- Holds one of four sheet posts that carry a deck above a drone's body.
- Sits on a 34.9 mm aluminium arm tube, which must not be drilled here. Datum: the tube's axis.
- The post is a flat plate, 32 mm wide, standing upright 22 mm beside the axis. Two M3 bolts with nuts hold it, 24 mm above and below the axis.
- Load per post: 12 N in any direction, applied 85 mm above the axis.
- Along the tube there is free room of 80 mm.
- The deck and its posts come off for service; the clamp must then keep its place and angle.
- Outdoors, with vibration.
- 2,000 pieces a year.

With no hole allowed in the tube, friction must hold the post. A sideways 12 N at 85 mm tries to turn the clamp with 1.0 N·m. A slit collar with one M3 pinch bolt resists this: 500 N on each half, at a friction of 0.2 and a 17.5 mm radius, give 3.5 N·m.

The pinch bolt sits opposite the post, so the post's own two bolts can come out while the clamp stays set.

The collar is 20 mm long with 3 mm of wall. On one side it carries a pad 58 mm tall and 3 mm thick for the post. The pad's ends stand free of the collar, so nuts fit behind them.

Glass-filled nylon is moulded with the parting at mid-length, so draft runs both ways. The 35 mm seat is drilled afterwards, since a drafted bore would grip only at its middle.

The part in CadQuery (millimetres):

```python
"""Post clamp. Slit collar with a pad for the post. It has a bolt of its own, and stays set when the deck comes off."""

import math
import cadquery as cq

DRAFT = 1
LEAD_IN = 0.5
M3_HOLE = 3.4
INNER_D = 35
SLIT = 3
SADDLE_W, SADDLE_H, SADDLE_HALF, SADDLE_BOLT = 20, 58, 22, 24
SADDLE_D = 41
SADDLE_PAD = 3
SADDLE_EAR = 5.5
SADDLE_PINCH = -25

r, pad = SADDLE_D / 2, SADDLE_HALF - SADDLE_PAD
top = SADDLE_H / 2
ear_end = -r - 9
pad_r, ear_r, root_r = 1, 1.5, 0.5

# Centres of the root fillets, where the collar meets the ears and the pad
ear_z = SADDLE_EAR + root_r
ear_y = -math.sqrt((r + root_r) ** 2 - ear_z**2)
pad_y = pad - root_r
pad_z = math.sqrt((r + root_r) ** 2 - pad_y**2)
k = r / (r + root_r)

inner_r = INNER_D / 2 - 0.2
slit_y = -math.sqrt(inner_r**2 - (SLIT / 2) ** 2)

half = (
    cq.Workplane("YZ")
    .moveTo(slit_y, SLIT / 2)
    # upper ear
    .lineTo(ear_end, SLIT / 2)
    .lineTo(ear_end, SADDLE_EAR - ear_r)
    .tangentArcPoint((ear_end + ear_r, SADDLE_EAR), relative=False)
    .lineTo(ear_y, SADDLE_EAR)
    .tangentArcPoint((ear_y * k, ear_z * k), relative=False)
    # collar
    .tangentArcPoint((pad_y * k, pad_z * k), relative=False)
    .tangentArcPoint((pad, pad_z), relative=False)
    # pad
    .lineTo(pad, top - pad_r)
    .tangentArcPoint((pad + pad_r, top), relative=False)
    .lineTo(SADDLE_HALF - pad_r, top)
    .tangentArcPoint((SADDLE_HALF, top - pad_r), relative=False)
    .lineTo(SADDLE_HALF, -top + pad_r)
    .tangentArcPoint((SADDLE_HALF - pad_r, -top), relative=False)
    .lineTo(pad + pad_r, -top)
    .tangentArcPoint((pad, -top + pad_r), relative=False)
    .lineTo(pad, -pad_z)
    # collar
    .tangentArcPoint((pad_y * k, -pad_z * k), relative=False)
    .tangentArcPoint((ear_y * k, -ear_z * k), relative=False)
    # lower ear
    .tangentArcPoint((ear_y, -SADDLE_EAR), relative=False)
    .lineTo(ear_end + ear_r, -SADDLE_EAR)
    .tangentArcPoint((ear_end, -SADDLE_EAR + ear_r), relative=False)
    .lineTo(ear_end, -SLIT / 2)
    .lineTo(slit_y, -SLIT / 2)
    .threePointArc((inner_r, 0), (slit_y, SLIT / 2))
    .close()
    .extrude(SADDLE_W / 2, taper=DRAFT)
)
clamp = half.mirror("YZ", union=True)

# Bore with a lead-in at both ends
w, bore_r = SADDLE_W / 2, INNER_D / 2
bore = (
    cq.Workplane("XY")
    .polyline(
        [
            (-w, 0),
            (-w, bore_r + LEAD_IN),
            (-w + LEAD_IN, bore_r),
            (w - LEAD_IN, bore_r),
            (w, bore_r + LEAD_IN),
            (w, 0),
        ]
    )
    .close()
    .revolve(360, (0, 0, 0), (1, 0, 0))
)

pinch = (
    cq.Workplane("XY", origin=(0, SADDLE_PINCH, 0))
    .circle(M3_HOLE / 2)
    .extrude(SADDLE_EAR, both=True)
)

bolts = (
    cq.Workplane("XZ", origin=(0, SADDLE_HALF, 0))
    .pushPoints([(0, -SADDLE_BOLT), (0, SADDLE_BOLT)])
    .circle(M3_HOLE / 2)
    .extrude(SADDLE_PAD + 1)
)

result = clamp.cut(bore).cut(pinch).cut(bolts)
```
